- Drops beside a layer of loose cans so that none slides out while a robot swings it. On two sides of the head it also drops behind a pallet gripper's jaws and keeps them shut; these are 10 mm thick and start 385 mm either side of the middle.
- It hangs from two 16 mm round hangers, 230 mm either side of its middle, with M10 studs 16 mm long.
- Raised, the hangers' shoulders are 58 mm above the pickup face, and the bar must not hang below that face. The stroke is 80 mm.
- The head's edge is 12 mm inward of the hangers' centre line.
- The head is 1,476 x 1,172 mm and carries one bar on each side. The layer fills a pallet of 1,422 x 1,118 mm.
- Side load: 350 N anywhere along it, from a 35 kg pallet stopped at 1 g.
- Make 800 a year, all alike.

A plain 1,400 mm length of 20 x 50 mm flat bar suits all of this, so it is only sawn and tapped. The aluminium is 6061-T6, light on the robot's head, and anodised.

Its 20 mm thickness leaves 2 mm to the head's edge and backs the hangers' 16 mm shoulders fully. Standing 50 mm high, the raised bar ends 8 mm above the pickup face. Lowered, it covers the band from 22 to 72 mm below it.

At 1,400 mm long it reaches 700 mm from the middle, 305 mm past the jaws. That leaves 11 mm of the layer open at each end of the long sides and nothing on the short ones. A 900 mm bar would do for the jaws, but it leaves 261 mm open at each end of the long sides and 109 mm at each end of the short ones, and a 66 mm can slides out through either. The same length serves on all four sides: the long sides' bars end 40 mm short of the others. The short sides' bars stand out 114 mm past the head's edge at each end, and the cell must leave room for them. With 350 N at its end, 470 mm beyond a hanger, the bar bends to 350 x 470 / (50 x 20² / 6) = 49 MPa; the alloy yields at about 240 MPa. The nearer hanger then takes 350 x 930 / 460 = 708 N sideways, 289 mm below the lift bar that holds it. That bends it to 708 x 289 / (π x 16³ / 32) = 509 MPa, and its stainless steel 304 yields at about 210 MPa; even the 517 N from a 900 mm bar makes 372 MPa. So the head's designer is asked for a guide for each hanger on the head's edge, 2 mm above the raised bar. It is 182 mm below the lowered lift bar, and has to hold 708 x 289 / 182 = 1,124 N. The lowered bar's middle is then 107 mm below the guide, which makes 188 MPa. That is close to the limit for 304, so the hangers' designer is asked to make them of 42CrMo4, quenched and tempered, which yields at 750 MPa or more. The head as drawn still lacks both the guides and these hangers, and until then 350 N at the bar's end bends its hangers for good. The two M10 threads are 20 mm deep, enough for the whole stud.

The part in CadQuery (millimetres):

```python
"""Guard bar."""

import cadquery as cq

PITCH = {3: 0.5, 4: 0.7, 5: 0.8, 6: 1, 8: 1.25, 10: 1.5, 12: 1.75, 16: 2, 20: 2.5, 24: 3}
GUARD_L = 1400  # keeps in the cans at the layer's corners
GUARD_W = 20
GUARD_H = 50
HANGER_Y = 230

HANGERS = [(0, -HANGER_Y), (0, HANGER_Y)]
THREAD_D = 10
THREAD_DEPTH = 20

result = (
    cq.Workplane("XY")
    .box(GUARD_W, GUARD_L, GUARD_H)
    .faces(">Z")
    .workplane(origin=(0, 0, 0))
    .pushPoints(HANGERS)
    .hole(THREAD_D - PITCH[THREAD_D], THREAD_DEPTH + 2 * PITCH[THREAD_D])
    .faces(">Z")
    .workplane(origin=(0, 0, 0))
    .pushPoints(HANGERS)
    .hole(THREAD_D, THREAD_DEPTH)
)
```
